- Job: hold the end tab of a strip heater down on its bracket, yet let the tab slide 1.2 mm as the strip heats and cools.
- Datum: the bracket's top face. The bolt enters from above.
- Above the face: the tab, 1.62 mm thick, with a slot 7.9 mm wide and 12.7 mm long.
- Below: the bracket, 1.5 mm thick with a 6.8 mm hole, then two disc springs (6.5 mm bore, 12.7 mm outside). Each is 0.97 mm high when free and must be held at 0.75 mm, where the pair gives 450 N.
- Last: a steel washer, 5.2 mm bore and 0.8 mm thick, and a 10-32 UNF stiff nut 3.2 mm high.
- The assembler simply tightens the nut, with no torque setting.
- Friction drags at about 270 N. Near 115 °C, in damp air.
- 10,000 a year.

The spring force must not depend on how hard the nut is turned, so the nut needs a solid stop. A shoulder gives it: the washer and nut tighten against its end, and its length, less the tab and the bracket, sets the springs' height. That length is 1.62 + 1.5 + 2 × 0.75 = 4.62 mm. The springs close 0.44 mm in all for 450 N, so an error of 0.05 mm changes the clamp by about 50 N.

The shoulder is 6.35 mm across, which guides the springs and passes the bracket's hole. The 10-32 UNF thread below it is smaller, so a step is left for the washer to seat on. It is 6.5 mm long: 4 mm for washer and nut, and 2.5 mm beyond.

The hexagon head is 11.1 mm across flats and 4 mm high. Inside its chamfer it bears about 1.4 mm on each side of the slot.

The bolt is cold-headed in stainless steel 304, and its thread is rolled.

The part in OpenSCAD (millimetres):

```openscad
// Shoulder bolt. Its nut is tightened against the shoulder, which sets the disc springs' height.
// z = 0 is the underside of the head, which rests on the tab, 1.62 above the bracket's top face.

$fn = 96;

WALL = 0.8;
TAB_T = 2 * WALL + 0.02;  // two walls and the seam between them
BRACKET_T = 1.5;
BOLT_D = 6.35;
BOLT_AF = 11.1;
HEAD_H = 4;
SPRING_H = 0.75;
SHOULDER_L = TAB_T + BRACKET_T + 2 * SPRING_H;
SHOULDER_THREAD_L = 6.5;  // its thread is 10-32 UNF
STUD_D = 4.83;
STUD_PITCH = 0.794;

// A bolt's head, with its corners chamfered at 30 degrees.
module hexagon(across, height) {
    face = 0.48 * across;
    rim = 0.6 * across;
    drop = (rim - face) * tan(30);
    intersection() {
        rotate_extrude()
            polygon([[0, 0], [face, 0], [rim, drop], [rim, height - drop], [face, height], [0, height]]);
        linear_extrude(height)
            circle(r = across / 2 / cos(30), $fn = 6);
    }
}

// The shoulder and the stud, with the stud's end chamfered.
module shank() {
    end = SHOULDER_L + SHOULDER_THREAD_L;
    bevel = STUD_PITCH / 2;
    rotate_extrude()
        polygon([
            [0, HEAD_H / 2],
            [0, -end],
            [STUD_D / 2 - bevel, -end],
            [STUD_D / 2, -end + bevel],
            [STUD_D / 2, -SHOULDER_L],
            [BOLT_D / 2, -SHOULDER_L],
            [BOLT_D / 2, HEAD_H / 2]
        ]);
}

union() {
    hexagon(BOLT_AF, HEAD_H);
    shank();
}
```
